- Holds a stall sensor on the left side of a feeding wagon, and is itself the flag by which a filling station finds the wagon.
- The wagon's wall leans outwards by 13.5 degrees going up. It carries a 3 mm pad, with two M6 threads behind it, the upper one 76 mm higher. Datum: the lower one, at the pad's face.
- Sensor: 24 × 48 × 14, two M3 threads 60 mm out from the datum, at heights 70 and 88. It reaches from height 64 to 112, with its lens at 104, looking out to the side. Its mounting face looks forward, 16 mm ahead of the threads in the wall.
- The flag must be seen about 105 mm out, at height 57.
- Another guard ends 22 mm below the datum.
- A cow may push the flag's tip backwards with 200 N.
- Wet, dust, ammonia and frequent knocks.
- 200 a year.

Sensor and flag both want a face square to the direction of travel, so one flat plate serves both, with a single fold to hold it to the wall.

The plate is 117 mm high and follows the wall's lean along its root. A tab 30 mm deep turns back along the wall and takes the two M6 screws in 7 mm holes. Further out, two 3.4 mm holes carry the sensor behind the plate, which is there to keep knocks from the front off it. In front of the sensor it rises another 18 mm, over a width of 26, and ends 2 mm above it. A plate level at 117 mm would leave the sensor's top 16 mm, with the lens, open to those knocks. The flag is an arm 31 mm high that stands 44 mm beyond the plate and ends about 115 mm from the datum.

The cow sets the thickness. 200 N at the tip is 8.8 N m at the arm's root, on a section 31 × 3: 190 MPa, just inside 304's yield of about 210. In 2 mm it would be 425, and the arm would fold. At the bend the load spreads over the full height and falls to about 115 MPa.

It is laser-cut, folded and tumbled, so no edge is sharp.

The model, in FreeCAD:

```python
"""Sensor bracket. Carries the stall sensor; its arm is the flag that the filling station looks for.

Drawn in the wagon's coordinates: -x points out from the left wall, y back, z up. The brief's datum lies at (-274.5, 33, 432).
"""

import math
import FreeCAD as App
import Part
from FreeCAD import Vector

BRACKET_T = 3
BEND = 1.25  # inside radius, in thicknesses
CLEAR = {3: 3.4, 4: 4.5, 5: 5.5, 6: 6.6, 8: 9, 10: 11, 12: 13}
SHEET_CLEAR = 7  # M6 across bends
HALF = 307
FOOT = 200
Z_FOOT = 135
Z_KNEE = 580
SHIELD_Y = 14
SHIELD_Z = (220, 368, 410)
BRACKET_X, BRACKET_TOP, ARM_X, ARM_Z = -346, 528, -390, (473, 504)
GUARD_X, GUARD_TOP = -320, 546  # the rise in front of the sensor, 2 mm past its inner edge and its top
WALL_LEAN = math.atan2(HALF - FOOT, Z_KNEE - Z_FOOT)
BACK = Vector(0, 1, 0)


def side_x(z, inset=0.0):
    """Half the hopper's width at a height, inset square to its wall."""
    return min(HALF - inset, FOOT + (z - Z_FOOT) * math.tan(WALL_LEAN) - inset / math.cos(WALL_LEAN))


def on_side(y, z):
    """A point on the tab's outer face, on the left wall's pad."""
    return Vector(-side_x(z, -2 * BRACKET_T), y, z)


def polygon(points):
    return Part.Face(Part.makePolygon(points + points[:1]))


SHIELD_SCREWS = [on_side(SHIELD_Y + 19, z) for z in (432, 508)]
STALL_HOLES = [Vector(BRACKET_X + 12, SHIELD_Y + BRACKET_T, BRACKET_TOP - 8 - d) for d in (0, 18)]


def side_bracket(low, high, outline):
    """A plate square to the left wall, with a tab on the pad there."""
    back = SHIELD_Y + BRACKET_T
    radius = BEND * BRACKET_T
    up_wall = Vector(-math.sin(WALL_LEAN), 0, math.cos(WALL_LEAN))
    into_wall = Vector(math.cos(WALL_LEAN), 0, math.sin(WALL_LEAN))
    root = [on_side(back, z) for z in (low, high)]

    # The plate stops where the bend begins
    bend_line = [p - Vector(radius / math.cos(WALL_LEAN), 0, 0) for p in root]
    plate = polygon([Vector(x, back, z) for x, z in outline] + bend_line[::-1]).extrude(BACK * -BRACKET_T)

    tab = polygon([root[0] + BACK * radius, root[1] + BACK * radius,
                   root[1] + BACK * 30, root[0] + BACK * 30]).extrude(into_wall * BRACKET_T)

    # The bend runs only where both the plate and the tab reach it
    a, b = bend_line[0], root[1] - into_wall * radius
    section = polygon([a, b, b - BACK * BRACKET_T, a - BACK * BRACKET_T])
    bend = section.revolve(a + BACK * radius, up_wall, 90)

    bracket = plate.multiFuse([bend, tab]).removeSplitter()
    return bracket.cut([Part.makeCylinder(SHEET_CLEAR / 2, 4, p, into_wall) for p in SHIELD_SCREWS])


low = SHIELD_Z[2] + 1
outline = [(BRACKET_X, low), (BRACKET_X, ARM_Z[0]), (ARM_X, ARM_Z[0]), (ARM_X, ARM_Z[1]), (BRACKET_X, ARM_Z[1]),
           (BRACKET_X, GUARD_TOP), (GUARD_X, GUARD_TOP), (GUARD_X, BRACKET_TOP)]
bracket = side_bracket(low, BRACKET_TOP, outline)
bracket = bracket.cut([Part.makeCylinder(CLEAR[3] / 2, 4, p, BACK * -1) for p in STALL_HOLES])

result = bracket.removeSplitter()
Part.show(result)
```
